At the front of our lift arm, two links hold an upright post, and the tool face hangs on its front. Heights are from the lower pivot.

- Pivots at 0 and 215.9 mm. On each flank, 75 mm out, a bearing flange with a 32 mm spigot and M6 screws 27 mm above and below; its ears are 18 mm wide.
- Tool face: a 20 mm cross pin at 153 mm, M10 lock screws through the flanks at 90 and −82 mm, and jack screws pressing on the front at −86 mm.
- Links: 76.2 mm wide, on sleeves 101.6 mm long. Their ends swing within 29 mm ahead of the pivots. The lower link's top is 27.1 mm above its pivot. Set screws are driven from above at the top pivot and from below at the lower.

The links swing −32 to +28 degrees. The load is 227 kg, 74 mm ahead of the pivots. Keep 25 mm for fingers where the links enter. 60 a year.

One S355 tube, 150 x 75 mm with a 6 mm wall, gives both flanks at the right distance. Inside, it leaves 31.5 mm ahead of the pivots, so the link ends clear by about 2.5 mm. It runs from −100 mm, below the jack screws, to 254 mm, just over the upper flange's ear.

The links enter through two windows in the rear wall, 86 mm wide. A 101.6 mm sleeve cannot pass such a window, so both run out through the tube's ends and the links slide in endways. The open ends also let a key reach the set screws.

A 38 mm bridge remains between 85 and 123 mm. At −32 degrees the lower link's top passes the post's rear face at 55.4 mm, so the gap square to the link is (85 − 55.4) x cos 32° = 25 mm, as fingers need. With the edge at 80 mm the gap would still be 25 mm measured upright, but only 21 mm square to the link, and could trap a finger.

Flange seats and pin holes are reamed in line through both flanks. Each flange bears on its seat with about 1,500 / (32 x 6) = 8 MPa. Weld nuts inside take the lock screws.

CAD program (CadQuery, mm):

```python
"""Nose post."""

import math
import cadquery as cq

PIVOT_GAP = 215.9
MAST_TUBE = (100, 150, 6, 12)
POST_TUBE = (75, 150, 6, 12)
WINDOW_HALF, WINDOW_CORNER = 43, 5.5
SHAFT = 20
FLANGE_SCREWS = 54
SPIGOT = 32
Y_WALL = MAST_TUBE[1] / 2
POST_ENDS = (-100, 254)
POST_WINDOWS = (85, 123)  # the bridge's edges; the lower one leaves 25 for fingers, square to the lower link at -32 degrees
FACE_PIN_Z = 153
LOCK_SCREWS = (90, -82)
SIDES = (-1, 1)


def tube(width, height, wall, corner, ends):
    def bar(inset):
        return (
            cq.Workplane("XY", origin=(0, 0, ends[0]))
            .rect(width - 2 * inset, height - 2 * inset)
            .extrude(ends[1] - ends[0])
            .edges("|Z")
            .fillet(corner - inset)
        )

    return bar(0).cut(bar(wall))


def drill(heights, diameter):
    """Holes along y through both walls, one at each height."""
    return (
        cq.Workplane("XZ")
        .pushPoints([(0, z) for z in heights])
        .circle(diameter / 2)
        .extrude(Y_WALL, both=True)
    )


def open_window(end, edge):
    """A window that runs from edge out past the tube's end."""
    far = end + math.copysign(30, end - edge)
    return (
        cq.Workplane("YZ")
        .center(0, (far + edge) / 2)
        .rect(2 * WINDOW_HALF, abs(far - edge))
        .extrude(POST_TUBE[0])
        .edges("|X and >Z" if far < edge else "|X and <Z")
        .fillet(WINDOW_CORNER)
    )


post = tube(*POST_TUBE, POST_ENDS)
for end, edge in zip(POST_ENDS, POST_WINDOWS):
    post = post.cut(open_window(end, edge))

# The seats and screw holes of four pivot flanges.
pivots = (0, PIVOT_GAP)
post = post.cut(drill(pivots, SPIGOT))
post = post.cut(drill([z + side * FLANGE_SCREWS / 2 for z in pivots for side in SIDES], 6))

post = post.cut(drill([FACE_PIN_Z], SHAFT))
post = post.cut(drill(LOCK_SCREWS, 11))

result = post
```
